In a delta robot, each pair of forearm rods hangs on a pivot that swings to and fro for the machine's whole life. This part is the pivot's shaft.

- It turns in two HK1614 drawn needle cups, which have no inner rings, so the needles (16 mm inscribed) run on the part itself.
- The barrel that holds the cups is 66 mm long. Outside each end lies a thrust washer 0.95 mm thick, then a clevis. The whole pivot needs 0.1 mm of end play.
- Both clevises enter the part from its ends with round shanks, whose diameter follows this design. An M5 screw runs through them in a 5.5 mm hole and draws them against the part's end faces. Each shank has a 0.8 mm fillet at its root.
- A rod loads each clevis with up to 1520 N, 17 mm beyond the part's end.
- 360 a year.

Needles that run straight on a shaft need a hard, ground surface, so this is 16MnCr5, turned from bar, case-hardened and ground inside and out.

The length follows from the stack: 66 + 2 × 0.95 + 0.1 = 68 mm. The clevises clamp on the tube and never on the washers, so the screw's tension can't take up the end play.

The bore is a compromise between tube wall and shank. At 12 mm the wall is 2 mm, and the shank, less its 5.5 mm screw hole, sees 1520 × 17 / 162 = 160 MPa at its root. A 10 mm bore would raise that to 290 MPa.

Each end of the bore has a 0.8 mm chamfer, which makes room for the shank's fillet and lets the clevis seat flat. The outside edges are broken 0.3 mm, so they don't cut the cups' seals on the way in.

CAD program (FreeCAD, mm):

```python
"""Cross shaft."""

import FreeCAD as App
import Part
from FreeCAD import Vector

NEEDLE_CUPS = {"BK0808": (8, 12, 8), "HK1014": (10, 14, 14), "HK1614": (16, 22, 14)}  # ISO 3245: shaft, outside, width
PIVOT_HALF = 33
WASHER = 1
CROSS_END = PIVOT_HALF + WASHER
SHANK_D = 12
SHANK_ROOT = 0.8
CROSS_EDGE = 0.3
CROSS_R = NEEDLE_CUPS["HK1614"][0] / 2


def rims(shape, radius):
    """The circular edges of the given radius."""
    return [e for e in shape.Edges if isinstance(e.Curve, Part.Circle) and abs(e.Curve.Radius - radius) < 1e-4]


# A hardened tube: the needles run on it, and the shanks of both clevises fill it
base = Vector(0, 0, -CROSS_END)
outside = Part.makeCylinder(CROSS_R, 2 * CROSS_END, base)
bore = Part.makeCylinder(SHANK_D / 2, 2 * CROSS_END, base)
shaft = outside.cut(bore)
shaft = shaft.makeChamfer(CROSS_EDGE, rims(shaft, CROSS_R))
shaft = shaft.makeChamfer(SHANK_ROOT, rims(shaft, SHANK_D / 2))

result = shaft
Part.show(result)
```
